An operator opens a fuse switch by pulling this grip straight forwards with one gloved hand, at up to 400 N on its middle. It sits on a plastic lid, in a hollow of 36 mm radius whose axis runs across the lid, 135 mm up from the fuses' middle and 110 mm out from the mounting plate; it may bear on the lid only from 70 to 90.5 mm either side of centre, where two 4.2 mm screws come from behind at ±80.2 mm, 111 mm up, through seats 92 mm out. Between these places the lid's surface lies about 71 mm out behind the grip, fingers need 25 mm of depth there, and the grip may reach 160 mm up and 118 mm out. Electrical insulation is essential, and 30,000 are made a year.

The grip must insulate and carry 400 N across a 140 mm gap, so it is one moulding in glass-filled PA6-GF30 V0: a bar between two cheeks.

The cheeks fill the places where the lid can support them. Their backs follow the hollow at 35.9 mm radius, 0.1 mm under it, which places the handle; the two screws carry the pull. The bar's underside is 98 mm out, which leaves 27 mm for the fingers, and its front stays level with the cheeks to within 0.5 mm.

A solid bar would sink and cool slowly. Two slides therefore core it from its ends, leaving walls of 1.5 mm there, growing to about 2.3 mm in the middle through the draft. The cheeks are cored from behind, round a screw boss held by two ribs. I estimate 51 MPa in the bar and 70 MPa at a rib corner; the corner needs a pull test.

CAD program (CadQuery, mm):

```python
"""Handle, lying on its back: X across the lid, Y up from the fuses' middle, Z out from the mounting plate."""

import cadquery as cq

WALL = 2.5
DRAFT = 0.5
EDGE_R = 0.8
SCREW_PILOT = 3.4
SCREW_BOSS = 8.6
BASE_X = 92
RIB = 2
UPPER_END = 164
LID_X = 90.5
LID_Z = (74.5, 110)
FRONT, FRAME_Z = LID_Z[1], LID_Z[1] - WALL
SCOOP = (135, FRONT)
SCOOP_R = 36
SCOOP_X = 70
CHEEK_ARC, BAR_Y, BAR_Z, BAR_STEP, TIP_R = ((118, 79), (135, 90), (150.7, FRONT)), 130, 97.5, 0.5, 3
HANDLE_SCREW = (80.2, 111)
HANDLE_SEAT_Z = 92


def about(middle, width):
    return middle - width / 2, middle + width / 2


def drafted(plan, zs):
    """Extrude a plan drawn at the first Z so that it narrows to the second."""
    body = plan.extrude(abs(zs[1] - zs[0]), taper=DRAFT)
    return body if zs[1] > zs[0] else body.mirror("XY", (0, 0, zs[0]))


def pad(xs, ys, zs):
    """A block that narrows from the first Z to the second."""
    plan = cq.Workplane("XY", origin=(sum(xs) / 2, sum(ys) / 2, zs[0])).rect(xs[1] - xs[0], ys[1] - ys[0])
    return drafted(plan, zs)


def pins(places, d, zs):
    """Round bosses or holes that narrow from the first Z to the second."""
    return drafted(cq.Workplane("XY", origin=(0, 0, zs[0])).pushPoints(places).circle(d / 2), zs)


def cheek_profile():
    outline = (
        cq.Workplane("XY")
        .moveTo(*CHEEK_ARC[0])
        .threePointArc(CHEEK_ARC[1], CHEEK_ARC[2])
        .lineTo(0, FRONT)
        .lineTo(0, CHEEK_ARC[0][1])
        .close()
        .val()
    )
    return (
        cq.Sketch()
        .face(outline)
        .vertices(">X")
        .fillet(TIP_R)
        .reset()
        .push([SCOOP])
        .circle(SCOOP_R - 0.1, mode="i")
        .reset()
    )


def bar_profile(inset):
    return (
        cheek_profile()
        .push([((BAR_Y + UPPER_END) / 2, (BAR_Z + FRONT) / 2)])
        .rect(UPPER_END - BAR_Y, FRONT - BAR_Z, mode="i")
        .reset()
        .vertices("<X")
        .fillet(5)
        .reset()
        .wires()
        .offset(-inset, mode="i")
        .reset()
    )


def bar_core():
    """The core of the right half, which narrows from the bar's end to its middle."""
    return (
        cq.Workplane("YZ", origin=(-LID_X, 0, 0))
        .placeSketch(bar_profile(RIB))
        .extrude(LID_X, taper=DRAFT)
        .mirror("YZ")
    )


# The right cheek, which sits in the lid's scoop, and half the bar, cored from its end
handle = (
    cq.Workplane("YZ", origin=(SCOOP_X, 0, 0))
    .placeSketch(cheek_profile())
    .extrude(LID_X - SCOOP_X)
    .faces(">X")
    .edges(">Z")
    .fillet(EDGE_R)
    .intersect(pad((SCOOP_X, BASE_X), (0, UPPER_END), LID_Z[::-1]))
)
bar = cq.Workplane("YZ").placeSketch(bar_profile(BAR_STEP)).extrude(LID_X - 1)
handle = handle.union(bar).cut(bar_core())

# The cheek is cored from behind, round its ribbed screw boss
handle = handle.cut(pad((SCOOP_X + WALL, LID_X - WALL), (0, BAR_Y), (LID_Z[0], FRAME_Z)))
handle = handle.cut(pad((SCOOP_X + WALL, LID_X - WALL), (0, UPPER_END), (LID_Z[0], BAR_Z + BAR_STEP)))
for x in about(HANDLE_SCREW[0], 2 * WALL):
    handle = handle.union(
        pad(about(x, RIB), (HANDLE_SCREW[1] - 7, BAR_Y + 1), (FRAME_Z, HANDLE_SEAT_Z + 0.5))
    )
handle = handle.union(pins([HANDLE_SCREW], SCREW_BOSS + 1, (FRAME_Z, HANDLE_SEAT_Z)))
handle = handle.cut(pins([HANDLE_SCREW], SCREW_PILOT, (HANDLE_SEAT_Z, FRAME_Z)))

result = handle.union(handle.mirror("YZ"))
```
